Between a boiler's fan and its burner hood, the mixture of gas and air must not leak. This seal closes that joint. 100,000 a year.

Datum: centre of the port, seen from above.
- Hood: a 36 mm port in a flat top. Stops 10 mm across and 1.6 mm high surround two M5 screws, 30 mm to the left and right. The flat top is about 51 mm wide and ends on the left in a half circle of 25.5 mm radius, centred 20 mm left of the port.
- Fan: a 36 mm port in a flange 76 × 48 mm with 14 mm corners.

Both faces are aluminium. The hood reaches about 80 °C. The seal meets natural gas, and stays in place until the fan is taken off for service.

What leaks here would be a burnable mixture, so the rubber must not swell or harden in gas at 80 °C. I use FKM, die cut from 2 mm sheet.

The hood's stops leave 1.6 mm between the metal faces. That squeezes the rubber by 20%, and a heavy hand on the screws can't change it.

The port is 36 mm, the same as in both neighbours. Rubber keeps its volume, so the squeeze widens the 6 mm band at the port's narrowest sides to about 7.5 mm, and some 0.75 mm of it bulges into the port. Elsewhere the rubber is wider and bulges more: its 2375 mm² grow by a quarter, or 594 mm². Of these, 26 mm² fill the gaps round the stops, and the rest spreads along 341 mm of edge, 1.7 mm on average. That leaves a bore of about 32.6 mm, which hardly disturbs the flow, as the air and gas have already come through a 17 mm throat ahead of the fan. The screw holes are 10.8 mm and drop over the 10 mm stops. Between port and hole 6.6 mm of rubber remain, and 3.6 mm outside each hole.

The outline is 78 × 48 mm. Its 14 mm corners matter on the left, where the hood's flat top is round: the corner reaches 25.2 mm from the centre of that half circle and lies on the flat. The squeeze then pushes its rim a millimetre or so over the edge, which does no harm, as the rubber behind it stays clamped. With 10 mm corners it would hang over the edge before any squeeze.

The part in CadQuery (millimetres):

```python
"""Fan gasket."""

import cadquery as cq

GASKET = 2
PIP = 10
INLET_D = 36
INLET_SCREWS = (-30, 30)

result = (
    cq.Workplane("XY")
    .rect(78, 48)
    .extrude(GASKET)
    .edges("|Z")
    .fillet(14)
    .faces(">Z")
    .workplane(origin=(0, 0, GASKET))
    .hole(INLET_D)
    .pushPoints([(x, 0) for x in INLET_SCREWS])
    .hole(PIP + 0.8)
)
```
